Below its case, a drive's 1.5 mm back panel runs on as a foot, which two M10 bolts clamp to the cabinet's wall. The foot needs a stiffener on its front face.

Heights z count from the case's lower edge, x from the middle.

- Wall bolts: x ±200, z −14, started beforehand and tightened from the front. The drive comes down over them by 22 mm until two collars near its top carry its 55 kg; the bolts must not take that weight. During the drop they should also steer the drive sideways, as the collars are out of sight and allow 5 mm either way.
- Panel: ends at z −38, flat out to x ±226, with M6 studs at x ±55 and ±165, z 17.
- Inlet guard: a thin slotted plate whose underside lies at z 48. Its rear edge wants support.

Pumps shake the wall at 10 to 55 Hz. 2,000 a year are needed.

The foot has to drop over bolts that are already in the wall, so its slots are open at the lower edge. They are 12 mm wide, which gives an M10 bolt 1 mm at each side. Their mouths are rounded 8 mm: at the start of the drop the bolts stand just inside them and bring the drive to within about 2.5 mm sideways, closer than the 5 mm the collars allow.

The slots end at z −8, 1 mm above the bolts when the drive hangs. The weight therefore stays on the collars, and the bolts only clamp.

Laser-cut 3 mm galvanised steel is twice as thick as the panel and eight times as stiff in bending, which the foot needs when the wall shakes. Four 6.6 mm holes fit the panel's studs.

The upper edge is bent forward 20 mm, with its top at z 48. This fold stiffens the plate along its length and gives the inlet guard a ledge to lie on.

The model, in CadQuery:

```python
"""Lower bracket, drawn lying on its back: Y is the height z, and Z points from the panel toward the drive's front."""

import cadquery as cq


def grid(xs, ys):
    return [(x, y) for y in ys for x in xs]


def pair(half):
    return (-half, half)


def row(count, pitch, middle=0):
    return [middle + (k - (count - 1) / 2) * pitch for k in range(count)]


CLEAR = {2.2: 2.4, 2.5: 2.8, 2.9: 3.2, 3: 3.4, 4: 4.5, 4.2: 4.5, 5: 5.5, 6: 6.6, 8: 9, 10: 11}
BRACKET_T = 3
GUARD_Z = 48
WALL_X = 200
WALL_LOW_Z = -14
WALL_FOOT_Z, WALL_FOOT_R, WALL_SLOT = -38, 8, 12
LOWER_BRACKET_Z = (WALL_FOOT_Z, GUARD_Z)
BRACKET_X = 225
BRACKET_LEG = 20
BRACKET_LIP_X = 176
LOWER_STUDS = grid(row(4, 110), [17])


def foot_slots(plate):
    """Open slots, whose rounded mouths find the wall bolts and so line the drive up with the collars."""
    slots = (
        cq.Workplane("XY")
        .pushPoints(grid(pair(WALL_X), [(WALL_FOOT_Z + WALL_LOW_Z) / 2]))
        .slot2D(WALL_LOW_Z - WALL_FOOT_Z + WALL_SLOT, WALL_SLOT, 90)
        .extrude(BRACKET_T)
    )
    return plate.cut(slots).edges("|Z").edges("<Y").fillet(WALL_FOOT_R)


def flange(at, limits, height, t):
    """A flange on the +Y side of a plate lying on Z = 0, its outside at `at`, with a bend of inside radius t."""
    return (
        cq.Workplane("YZ", origin=(limits[0], 0, 0))
        .moveTo(at - 2.5 * t, 0)
        .lineTo(at - 2 * t, 0)
        .tangentArcPoint((at, 2 * t), relative=False)
        .lineTo(at, height)
        .lineTo(at - t, height)
        .lineTo(at - t, 2 * t)
        .tangentArcPoint((at - 2 * t, t), relative=False)
        .lineTo(at - 2.5 * t, t)
        .close()
        .extrude(limits[1] - limits[0])
    )


limits = LOWER_BRACKET_Z

plate = (
    cq.Workplane("XY")
    .moveTo(0, (limits[0] + limits[1] - 2 * BRACKET_T) / 2)
    .rect(2 * BRACKET_X, limits[1] - 2 * BRACKET_T - limits[0])
    .extrude(BRACKET_T)
)
studs = cq.Workplane("XY").pushPoints(LOWER_STUDS).circle(CLEAR[6] / 2).extrude(BRACKET_T)

bracket = foot_slots(plate.cut(studs))
bracket = bracket.union(flange(limits[1], pair(BRACKET_LIP_X), BRACKET_LEG, BRACKET_T))

result = bracket
```
